- A coloured outer guard for the right front corner of a machine's grey end cover. The same piece, turned round, serves the diagonally opposite rear corner.
- Datum: floor, under the middle of the end roller; x right, y inwards, z up.
- Grey cover: front face y = 40, side face x = 1085, corner radius 65. It has 6.2 mm holes for M5 fixings at (x, z) = (985, 250), (985, 500), (700, 250) and (1003, 570). Spacers there are 8 mm long and 12 mm across.
- On the side, an M5 thread in the frame at y = 215, z = 400 may hold the guard, with an 18.5 mm spacer between guard and grey cover. The grey cover's own M5 screw at y = 215, z = 580 must stay reachable.
- A centre panel's edge rises at 45° from (353, 208) to (690, 545).
- The grey cover's upright seam runs at x = 1012 from z = 581 to 637. Hide it up to z = 627. A housing starts at z = 637.
- 400 a year; knocks and cleaning.

The guard must wrap a corner and wipe clean. I use 1.5 mm DC01 with one rolled corner of 75 mm outer radius, and weld the M5 studs to its back, so that no screw heads stand on the front.

The front face stands at y = 30.5, so 8 mm spacers fill the gap to the grey cover. The side face is at x = 1105 and runs back to y = 230.

The inner edge rises at 45° from (581, 208) to (918, 545), parallel to the centre panel and 228 mm from it horizontally. The lower tip is rounded to 32 mm, because a sharp 45° point would catch clothes. Above 545 a narrow ear goes on to 627. It starts at x = 995, so it laps the seam by 17 mm and stays 10 mm below the housing; the seam's top 10 mm stay in sight. The stud at x = 1003 is 8 mm from this edge, so the ear covers its spacer by 2 mm; from x = 998 the spacer would stand out past it by 1 mm.

Two holes serve the side: 6.6 mm for the frame screw, and 12 mm to pass the cover's own screw with its 9.5 mm head. Open edges are broken by 0.2 mm before coating, and so is the rim of the 12 mm hole, since no screw head covers it. The ear's top corner and the side's two back corners stand off the machine, where square points would catch clothes and scratch hands, so they are rounded to 5 mm.

CAD program (FreeCAD, mm):

```python
"""Right panel."""

import math
import FreeCAD as App
import Part
from FreeCAD import Vector

CLEAR = {3: 3.4, 4: 4.5, 5: 5.5, 6: 6.6, 8: 9, 10: 11, 12: 13.5}
SHEET = 1.5
EDGE_BREAK = (0.2, 0.5)  # laser-cut edges are sanded to this before folding and coating; the first figure is drawn
STANCHION_Y = 1380
ROLLER_Y = 1610  # half the distance between the rollers
SKIRT_X = 1085
SKIRT_Y = 40
SKIRT_END = ROLLER_Y - STANCHION_Y
SEAM_SCREW = 15
SEAM_SCREW_Z = (180, 580)
CORNER_SCREW_Z = 400
SPACER_L = 8
PANEL_X, PANEL_Y, PANEL_R, PANEL_END = 1105, SKIRT_Y - SPACER_L - SHEET, 75, 230
PANEL_BOTTOM, PANEL_TOP, PANEL_EAR, PANEL_EAR_X, PANEL_TIP_R = 208, 545, 627, 995, 32
PANEL_SLANT = (PANEL_TOP - PANEL_BOTTOM) * math.tan(math.radians(45))
CORNER_PANEL_X = 918
PANEL_CORNER_R = 5  # for the square corners that stand off the machine


def outline(corners):
    """A polygon; each corner is a point and its radius."""
    bends = []
    for i, (p, r) in enumerate(corners):
        if not r:
            bends.append((p,))
            continue
        u = (corners[i - 1][0] - p).normalize()
        v = (corners[(i + 1) % len(corners)][0] - p).normalize()
        half = u.getAngle(v) / 2
        start = p + u * (r / math.tan(half))
        middle = p + (u + v).normalize() * (r / math.sin(half) - r)
        end = p + v * (r / math.tan(half))
        bends.append((start, middle, end))
    edges = []
    for a, b in zip(bends, bends[1:] + bends[:1]):
        if len(a) == 3:
            edges.append(Part.Arc(*a).toShape())
        edges.append(Part.LineSegment(a[-1], b[0]).toShape())
    return Part.Face(Part.Wire(edges))


def sand_edges(sheet, t):
    """Breaks the cut edges of a sheet on both faces, but for round holes."""
    cut, broad = [], []
    for face in sheet.Faces:
        narrow = 2 * face.Area < 1.1 * t * sum(edge.Length for edge in face.Edges)
        (cut if narrow else broad).append(face)
    rims = [edge for face in cut for edge in face.Edges if len(edge.Vertexes) == 2]
    edges = [edge for face in broad for edge in face.Edges if any(edge.isSame(rim) for rim in rims)]
    return sheet.makeChamfer(EDGE_BREAK[0], edges)


beyond = PANEL_X + 10

# folded sheet
low = PANEL_BOTTOM - 10
section = outline([
    (Vector(PANEL_X, PANEL_END, low), 0),
    (Vector(PANEL_X, PANEL_Y, low), PANEL_R),
    (Vector(500, PANEL_Y, low), 0),
    (Vector(500, PANEL_Y + SHEET, low), 0),
    (Vector(PANEL_X - SHEET, PANEL_Y + SHEET, low), PANEL_R - SHEET),
    (Vector(PANEL_X - SHEET, PANEL_END, low), 0),
])
panel = section.extrude(Vector(0, 0, PANEL_EAR + 10 - low))

# front view
front = outline([
    (Vector(beyond, 0, PANEL_BOTTOM), 0),
    (Vector(beyond, 0, PANEL_EAR), 0),
    (Vector(PANEL_EAR_X, 0, PANEL_EAR), PANEL_CORNER_R),
    (Vector(PANEL_EAR_X, 0, PANEL_TOP), 0),
    (Vector(CORNER_PANEL_X, 0, PANEL_TOP), 0),
    (Vector(CORNER_PANEL_X - PANEL_SLANT, 0, PANEL_BOTTOM), PANEL_TIP_R),
])
panel = panel.common(front.extrude(Vector(0, PANEL_END + 10, 0)))

# the side's two back corners
corners = [e for e in panel.Edges if e.CenterOfMass.y > PANEL_END - 0.01 and e.BoundBox.XLength > SHEET / 2]
panel = panel.makeFillet(PANEL_CORNER_R, corners)

for d, z in (
    (CLEAR[6], CORNER_SCREW_Z),
    (12, SEAM_SCREW_Z[1]),  # lets the skirt's upper screw through
):
    panel = panel.cut(Part.makeCylinder(d / 2, beyond - SKIRT_X, Vector(SKIRT_X, SKIRT_END - SEAM_SCREW, z), Vector(1, 0, 0)))

panel = sand_edges(panel, SHEET)
rims = [e for e in panel.Edges if len(e.Vertexes) == 1 and e.Curve.Radius > 5]
panel = panel.makeChamfer(EDGE_BREAK[0], rims)  # the 12 hole, which no screw head covers

result = panel
Part.show(result)
```
